The inner cover of a wheel-hub motor turns with the wheel at up to 201 rpm, closes the motor against water and carries one bearing. Datum: the wheel's inner face on the axle axis; z outward, mm.

- Drum: 136 outside, 120 bore, end face z 4; six M4 screws on a 128 circle.
- Tyre: sits on the drum's 136; the cover's rim, 142 across and ending at z 4, is its inner lip.
- Bearing 6903 (17 × 30 × 7), from z 1.5 to 8.5; its outer ring turns with the cover.
- Shaft seal 17 × 25 × 4, on the wet side of the bearing.
- O-ring 117.5 × 1.5 against the drum's bore.
- Encoder ring 38 × 50 × 2, seated at z 8.5 and centred; its reading head starts at z 11.5.
- Windings begin at z 10.5, diameter 70 to 96.
- A fixed leg stands at z −6.
- Wheel load: 545 N at z 22; the other bearing is at z 40.
- 800 a year.

Bearing, encoder ring and drum must share one axis, so I turn the spigot, ring pilot, O-ring groove and bearing seat in one chucking, from 6061-T6 bar. The seal seat follows from the other side, held on the spigot. Paint protects the outside.

The flange is 4 mm thick at the rim, where it stands 3 mm above the drum to keep the tyre on, and the spigot behind it, 119.96 mm in the 120 bore, makes the disc 8.5 mm in all. The bearing takes about half the wheel load: 545 × 18 / 35 = 280 N. Its seat is 0.012 mm under size, for a light press. Some 35 °C above room temperature the aluminium has outgrown the steel ring by that much, so retaining compound holds the ring as well.

The seal needs more depth than the disc has, so a 44 mm boss stands 5 mm out at the back, 1 mm clear of the leg. The O-ring groove leaves 1.25 mm for a 1.5 mm ring, a squeeze of 17 %. Inside, a 1.5 mm high pilot centres the encoder ring.

CAD program (CadQuery, mm):

```python
"""Motor cover."""

import cadquery as cq

CLEAR = {3: 3.4, 4: 4.5, 5: 5.5, 6: 6.6}      # ISO 273, medium
RIM_D = 142
RIM_LIP = 4
MAGNET_D = 120
COVER_PCD = 128
COVER_SCREWS = 6
COVER_T, COVER_BOSS, COVER_GROOVE = 8.5, (44, 5), (117.5, 5, 7)
ENCODER_RING = (38, 50, 2)
BEARINGS = {"608": (8, 22, 7), "6001": (12, 28, 8), "6202": (15, 35, 11), "6903": (17, 30, 7)}   # all sealed on both sides
SEAL, BEARING_PRESS = (17, 25, 4), 0.012


def spin(*profile):
    """Revolves a closed profile of (diameter, z) about z."""
    return (
        cq.Workplane("XZ")
        .polyline([(d / 2, z) for d, z in profile])
        .close()
        .revolve(360, (0, 0), (0, 1))
    )


COVER_BEARING_D = BEARINGS["6903"][1] - BEARING_PRESS
COVER_SEAT_Z = COVER_T - BEARINGS["6903"][2]
SPIGOT_D, RING_PILOT_D, RING_PILOT_Z = MAGNET_D - 0.04, ENCODER_RING[0] - 0.04, COVER_T + 1.5
COVER_SPIGOT = [(RING_PILOT_D - 0.8, RING_PILOT_Z), (RING_PILOT_D, RING_PILOT_Z - 0.4), (RING_PILOT_D, COVER_T),
                (SPIGOT_D - 1, COVER_T), (SPIGOT_D, COVER_T - 0.5), (SPIGOT_D, RIM_LIP), (RIM_D, RIM_LIP)]
COVER_BACK = [(COVER_BOSS[0] - 2, -COVER_BOSS[1]), (COVER_BOSS[0], 1 - COVER_BOSS[1]), (COVER_BOSS[0], 0), (RIM_D - 3, 0), (RIM_D, 1.5)]
COVER_INSIDE = [(COVER_BEARING_D + 1, RING_PILOT_Z), (COVER_BEARING_D, RING_PILOT_Z - 0.5), (COVER_BEARING_D, COVER_SEAT_Z), (26, COVER_SEAT_Z), (26, 1), (22, 1)]
SEAL_SEAT = [(SEAL[1] + 0.8, -COVER_BOSS[1]), (SEAL[1], -SEAL[2]), (SEAL[1], 0), (COVER_INSIDE[-1][0], 0)]   # DIN 3760

root, z0, z1 = COVER_GROOVE
cover = spin(*COVER_BACK, *COVER_SPIGOT[::-1], *COVER_INSIDE, *SEAL_SEAT[::-1])
cover = cover.cut(spin((root, z0), (RIM_D, z0), (RIM_D, z1), (root, z1)))

holes = (
    cq.Workplane("XY")
    .polarArray(COVER_PCD / 2, 180 / COVER_SCREWS, 360, COVER_SCREWS)
    .circle(CLEAR[4] / 2)
    .extrude(COVER_T)
)

result = cover.cut(holes)
```
